The top end of an elbow brace needs a cuff that holds the upper arm and slides along a bar to suit its length. Datum: the bar's inner face on its centreline, at the cuff's elbow end; x along the bar, z away from the arm.

- Bar 34 × 3 mm, ending at x 70.8 in the shortest setting.
- An M2.5 screw under the bar ends the cuff's 40 mm of travel: its head, 5 mm across and 2.1 mm high, then stands at x 10.3, y 9.
- A 4 mm lock pin at x 24 drops into the bar. Its 2 mm cross pin rises from z 7.1 to 9.9.
- A cover, 48 × 41 mm with 1.9 mm walls, stands at z 5 and reaches z 13.3 at x 48. Two ISO 7050 ST2.2 screws enter it from the bar's side at x 27, y ±14.8.
- Arm pad: outside radius 48 mm, top at z −2.4, with 2 mm hook tape outside it.
- Strap: 40 × 1.5 mm, centred at x 37.
- 150 N along the bar; 375 N across the arm with the strap closed.
- Sweat.
- 1,000 a year.

A stiff slide and flexible wings are wanted in one piece, so the cuff is injection moulded in PA6.

The bar runs with 0.2 mm above and below it, between a deck and a bridge with four lips under its edges. An end wall at x 70.8 stops it at the shortest setting, and the bridge meets the end screw's head at the longest. A 9.2 mm boss guides the lock pin up to z 10.5 and is slotted for the cross pin. The screws sit in 4.5 mm countersinks, so their heads lie just inside the deck's face and the bar slides on nylon only. Low spigots locate the cover, and past x 48 a hood carries its top down to z 7.3.

The wings are 2.5 mm thick at 50 mm inside radius, which leaves room for the hook tape. They end 1 mm above the arm's centre. Each has a 42 × 4.5 mm strap slot with 2 mm corners and an 11 mm bar beyond it. Two slides in the mould form the slots.

The part in build123d (millimetres):

```python
"""Upper cuff."""

from math import sqrt
from build123d import *

DRAFT = 1
PLAY = 0.2  # between moulded or cut faces that slide
BAR_W = 34
BAR_T = 3
LEAD_IN = 0.3
HOUSING_W, HOUSING_FOOT, NOSE_R, NOSE_CORNER = 41, -8, 85, 3
TOP_LENGTH = 73
WALL = 2.2
DECK_Z, DECK_TOP = BAR_T + PLAY, 5
FLOOR_Z = -2.2
COVER_LENGTH, COVER_TOP, COVER_WALL, CROWN, SHOULDER = 48, 13.3, 1.9, 1.3, 2
HOOD_X, HOOD_TOP = 56, 7.3
BRIDGE_X, LIPS, LIP_Y = 8, [(12, 23), (31, 45)], 13
SPIGOT_H = 1.2
COVER_SCREWS = [(27, 14.8), (27, -14.8)]
COVER_SINK = 4.5
NOSE_TOP = 7.5
LOCK_X = 24
LOCK_D = 4
CROSS_D = 2
CROSS_Z = 7.1
GUIDE_D, GUIDE_TOP = 9.2, 10.5
TOP_R = 48
OUTER_SINK = 2.4
OUTER_WING_T = 2.5
TOP_WING = (6.5, 72.5, 7.5, 68, 37)
WING_CORNER = 4
WING_ROOT = 1.2
TIP_RISE, TIP_BAR, STRAP_SLOT = 1, 11, 4.5  # every wing ends so far above the arm's centre, in a bar beyond the strap's slot
SLOT_R, LAND_R = 2, 4  # the slots' corners; the corners of the strap's land, which runs out ahead of them
WIDE_STRAP = 40
PATCH_T = 2


def drafted(sketch, z0, z1, draft=DRAFT):
    """The sketch at z0, narrowing on its way to z1."""
    face = sketch.face()
    with BuildPart() as prism:
        extrude(face if face.normal_at().Z > 0 else -face, abs(z1 - z0), taper=draft)
    solid = prism.part if (prism.part.center().Z > 0) == (z1 > z0) else prism.part.mirror(Plane.XY)
    return solid.moved(Pos(0, 0, z0))


def rectangle(x0, x1, y0, y1, r=0.0):
    with BuildSketch() as sketch:
        with Locations(((x0 + x1) / 2, (y0 + y1) / 2)):
            Rectangle(x1 - x0, abs(y1 - y0))
        if r:
            fillet(sketch.vertices(), r)
    return sketch.sketch


def block(x0, x1, y0, y1, z0, z1, r=0.0, draft=DRAFT):
    return drafted(rectangle(x0, x1, y0, y1, r), z0, z1, draft)


def disc(d, at=(0, 0)):
    with BuildSketch() as sketch:
        with Locations(at):
            Circle(d / 2)
    return sketch.sketch


def outline(points):
    with BuildSketch() as sketch:
        with BuildLine():
            Polyline(*points, close=True)
        make_face()
    return sketch.sketch


def across(sketch, reach=70):
    """A side view (X, Z), run through in Y."""
    with BuildPart() as prism:
        extrude(Plane.XZ * sketch, reach, both=True)
    return prism.part


def turned(points):
    """A half section (radius, z), turned about Z."""
    with BuildPart() as part:
        revolve(Plane.XZ * outline(points), Axis.Z)
    return part.part


def housing_plan(length, shift=0.0):
    with BuildSketch() as sketch:
        add(rectangle(-1, length, -HOUSING_W / 2, HOUSING_W / 2))
        add(disc(2 * NOSE_R, (NOSE_R + shift, 0)), mode=Mode.INTERSECT)
        fillet(sketch.vertices().group_by(Axis.X)[0], NOSE_CORNER)
    return sketch.sketch


def crown_section(top):
    """Across a housing: a shallow crown between two bevelled shoulders."""
    y, side = HOUSING_W / 2 - SHOULDER - PLAY, top - CROWN
    with BuildSketch() as sketch:
        with BuildLine():
            Polyline((y, side), (y + 4, side - 4), (y + 4, 2 * HOUSING_FOOT), (-y - 4, 2 * HOUSING_FOOT), (-y - 4, side - 4), (-y, side))
            ThreePointArc((-y, side), (0, top), (y, side))
        make_face()
    return sketch.sketch


def crowned(stations):
    """All that lies under crowns of these heights: (x, top)."""
    with BuildPart() as part:
        for (x0, top0), (x1, top1) in zip(stations, stations[1:]):
            run = Vector(x1 - x0, 0, top1 - top0)
            extrude(Plane.YZ.offset(x0) * crown_section(top0), run.length, dir=run)
    return part.part


def arm(r, z, x0=-70, x1=130):
    """A cylinder along the bar."""
    with BuildPart() as part:
        with BuildSketch(Plane.YZ.offset(x0)):
            with Locations((0, z)):
                Circle(r)
        extrude(amount=x1 - x0)
    return part.part


def strap_slots(x, width, outside_r, centre):
    """Through both wings near their tips: 2 longer than the webbing is wide, with the outer edge bevelled."""
    z = centre + TIP_RISE + TIP_BAR + STRAP_SLOT
    y, half = sqrt(outside_r ** 2 - (z - centre) ** 2) - 0.7, width / 2 + 1
    with BuildPart() as slots:
        add(across(rectangle(x - half, x + half, z - STRAP_SLOT, z, SLOT_R), 90))
        for side in (-1, 1):
            bevel = outline([(side * (y - 1), z - 1), (side * 90, z - 1), (side * 90, z + 1.5), (side * (y + 1.5), z + 1.5)])
            extrude(Plane.YZ.offset(x) * bevel, width / 2 - 0.5, both=True)
    return slots.part


def strap_land(x, width, r, centre, run_out=0.0):
    """Blunts the inner edge of the bar that a strap turns round."""
    z = TIP_RISE + TIP_BAR
    y = sqrt((r + PATCH_T) ** 2 - (z - 2) ** 2)
    return block(x - width / 2, x + width / 2, -y, y, centre + z - 2.5, centre + z + 1, run_out)


def wings(side_view, r, t, centre, gap):
    with BuildPart() as part:
        add(arm(r + PATCH_T + t, centre))
        add(arm(r + PATCH_T, centre), mode=Mode.SUBTRACT)
        add(across(side_view), mode=Mode.INTERSECT)
        Box(400, gap, 400, mode=Mode.SUBTRACT)
    return part.part


def wing_roots(part, outside_r, centre):
    """The two edges where the wings' backs meet the side walls."""
    on_back = lambda p: abs(Vector(p.Y, p.Z - centre).length - outside_r) < 0.01
    return [e for e in part.edges().filter_by(Axis.X) if on_back(e.center()) and e.center().Z > HOUSING_FOOT]


def housing_underside(r):
    with BuildPart() as part:
        add(arm(r + PATCH_T, -OUTER_SINK - r))
        split(bisect_by=Plane.XY.offset(FLOOR_Z), keep=Keep.BOTTOM)
    return part.part


def lip_blocks(outer, z):
    """The bridge under the bar's way in and the four lips under its edges, from above the deck down to z."""
    top = NOSE_TOP
    return [block(-5, BRIDGE_X, -outer, outer, top, z)] + [block(x0, x1, side * LIP_Y, side * outer, top, z) for x0, x1 in LIPS for side in (-1, 1)]


def housing_channel(length):
    """The bar's channel and the hollow of the hood, open toward the arm."""
    half = BAR_W / 2 + 2 * PLAY
    with BuildPart() as hood:
        add(block(COVER_LENGTH + WALL, length - WALL, -half, half, HOUSING_FOOT, COVER_TOP))
        add(crowned([(COVER_LENGTH, COVER_TOP - 3.2), (HOOD_X, HOOD_TOP - 2.8), (length, HOOD_TOP - 2.8)]), mode=Mode.INTERSECT)
    with BuildPart() as channel:
        add(block(0, HOOD_X, -half, half, HOUSING_FOOT, DECK_Z))
        add(hood.part)
        add(lip_blocks(HOUSING_W, HOUSING_FOOT - 1), mode=Mode.SUBTRACT)
        with Locations(*COVER_SCREWS):  # countersunk through the deck
            r, sink = 2.4 / 2, COVER_SINK / 2
            add(turned([(0, DECK_Z), (sink, DECK_Z), (r, DECK_Z + sink - r), (r, DECK_TOP), (0, DECK_TOP)]))
    return channel.part


length = TOP_LENGTH
r = TOP_R
wing = TOP_WING

centre = -OUTER_SINK - r
root0, root1, tip0, tip1, strap = wing
with BuildSketch() as side:
    add(outline([(root0, 0), (tip0, centre + TIP_RISE), (tip1, centre + TIP_RISE), (root1, 0)]))
    fillet(side.vertices().group_by(Axis.Y)[0], WING_CORNER)
with BuildPart() as top:
    add(crowned([(COVER_LENGTH - 1, COVER_TOP + (COVER_TOP - HOOD_TOP) / (HOOD_X - COVER_LENGTH)), (HOOD_X, HOOD_TOP), (length + 1, HOOD_TOP)]))
    add(block(-10, COVER_LENGTH + 0.2, -HOUSING_W, HOUSING_W, COVER_TOP + 3, DECK_TOP), mode=Mode.SUBTRACT)
    add(block(-10, COVER_LENGTH + 1, -HOUSING_W, HOUSING_W, HOUSING_FOOT, DECK_TOP, draft=0))
with BuildPart() as cuff:
    add(drafted(housing_plan(length + 0.1), HOUSING_FOOT, COVER_TOP + 1))
    add(top.part, mode=Mode.INTERSECT)
    add(wings(side.sketch, r, OUTER_WING_T, centre, HOUSING_W - 2 * WALL))
    fillet(wing_roots(cuff, r + PATCH_T + OUTER_WING_T, centre), WING_ROOT)
    add(housing_underside(r), mode=Mode.SUBTRACT)
    add([strap_slots(strap, WIDE_STRAP, r + PATCH_T + OUTER_WING_T, centre), strap_land(strap, WIDE_STRAP, r, centre, LAND_R)], mode=Mode.SUBTRACT)
    add(housing_channel(length + PLAY), mode=Mode.SUBTRACT)
    for way in (-1, 1):  # spigots inside the cover's skirt
        add(block(BRIDGE_X, COVER_LENGTH - 2.5, way * (BAR_W / 2 + 0.4), way * (HOUSING_W / 2 - COVER_WALL - 0.3), DECK_TOP, DECK_TOP + SPIGOT_H))
    add(lip_blocks(BAR_W / 2 + 0.35, -PLAY), mode=Mode.SUBTRACT)
    # the lock pin's guide, slotted for the cross pin
    add(drafted(disc(GUIDE_D, (LOCK_X, 0)), DECK_TOP, GUIDE_TOP))
    add(block(LOCK_X - CROSS_D / 2 - PLAY, LOCK_X + CROSS_D / 2 + PLAY, -GUIDE_D, GUIDE_D, GUIDE_TOP, CROSS_Z - CROSS_D / 2), mode=Mode.SUBTRACT)
    with Locations((LOCK_X, 0, GUIDE_TOP)):
        CounterSinkHole((LOCK_D + PLAY) / 2, LOCK_D / 2 + 3 * LEAD_IN, GUIDE_TOP, 90)

result = cuff.part
```
